- Joins the neutral terminal bar of a breaker panel to the lug for the incoming neutral cable: 225 A.
- Datum: the lower of two 1/4-20 screws in the bar, on its centre line; x to the right, y up.
- Bar: 14 mm wide, second screw at (0, 16), upper end at y = 27.
- Lug: base 25 x 25 mm, centred at (0, 44), held by a 3/8 in screw with a nut behind. It must not turn while its cable is clamped.
- Bonding screw to the box, 1/4-20, at (26, 2), through an insulating boss.
- Support boss with a 4.8 mm screw at (17, 19).
- Bar and both bosses end at the same level.
- To be cleared: a post that rises past the plate at (27, 34), a cross of two arms 12 x 3.5 mm, upright and level; and a screw with a 9.5 mm head at (27, -15), driven from the front after the plate is on.
- 10,000 needed each year.

The bar and both bosses end at one level, so a flat plate joins them. It is blanked from 4 mm aluminium 6101-T6 and tinned.

Between bar and lug the plate is 26 mm wide: 26 x 4 = 104 mm², or 2.2 A/mm² at 225 A, and a little more at the edges of the two lower keys. An arm to the right reaches the bonding screw and the support boss. It carries no load current, so the outline is cut back round it, and clears the post by at least 0.9 mm and the head of the screw below by 1.25 mm.

The lug has one screw and would turn with it. Two round keys above its base and two below stop that. They are 5 mm wide, half-sheared 2 mm up in the same die, so no part is added and no hole is left in the current's path. Each stands 0.4 mm off the lug, which can turn about 3 degrees before it meets them.

Screw holes are 7 mm for 1/4 in, 10.2 mm for 3/8 in and 5.6 mm at the support boss.

The model, in OpenSCAD:

```openscad
// Neutral plate. The brief's datum lies at x = 93, y = 670; z = 0 is the face on the bar, and the lug stands on the other.

$fn = 96;

NO10_CLEAR = 5.6;
QUARTER_CLEAR = 7;
THREE_EIGHTHS_CLEAR = 10.2;
LUG_SIZE = [25, 25, 36];
NEUTRAL_X = 93;
LINK_T = 4;
PLATE_SCREWS_Z = [670, 686];
NEUTRAL_LUG_Z = 714;
BOND_AT = [119, 672];
NEUTRAL_PLATE = [[80, 661], [130, 661], [130, 683], [117.5, 683], [117.5, 699], [106, 699], [106, 738], [80, 738]];
PLATE_FIXING = [110, 689];
KEY_D = 5;  // half-sheared keys keep the neutral lug from turning
KEY_H = 2;
LUG_KEYS = [for (x = [-7.5, 7.5], s = [-1, 1])
    [NEUTRAL_X + x, NEUTRAL_LUG_Z + s * ((LUG_SIZE[1] + KEY_D) / 2 + 0.4)]];

NEUTRAL_PLATE_HOLES = [
    for (y = PLATE_SCREWS_Z) [[NEUTRAL_X, y], QUARTER_CLEAR],
    [BOND_AT, QUARTER_CLEAR],
    [PLATE_FIXING, NO10_CLEAR],
    [[NEUTRAL_X, NEUTRAL_LUG_Z], THREE_EIGHTHS_CLEAR]
];

eps = 0.01;

// all corners rounded, inner and outer alike
module outline(r) {
    difference() {
        offset(r = -r) offset(r = 2 * r) offset(delta = -r)
            polygon(NEUTRAL_PLATE);
        for (hole = NEUTRAL_PLATE_HOLES)
            translate(hole[0]) circle(d = hole[1]);
    }
}

// pushes a round key of height h up out of a sheet of thickness t
module half_shear(at, d, h, t) {
    difference() {
        union() {
            children();
            for (p = at)
                translate([p[0], p[1], t - eps]) cylinder(d = d, h = h + eps);
        }
        for (p = at)
            translate([p[0], p[1], -eps]) cylinder(d = d, h = h + eps);
    }
}

half_shear(LUG_KEYS, KEY_D, KEY_H, LINK_T)
    linear_extrude(LINK_T) outline(LINK_T / 2);
```
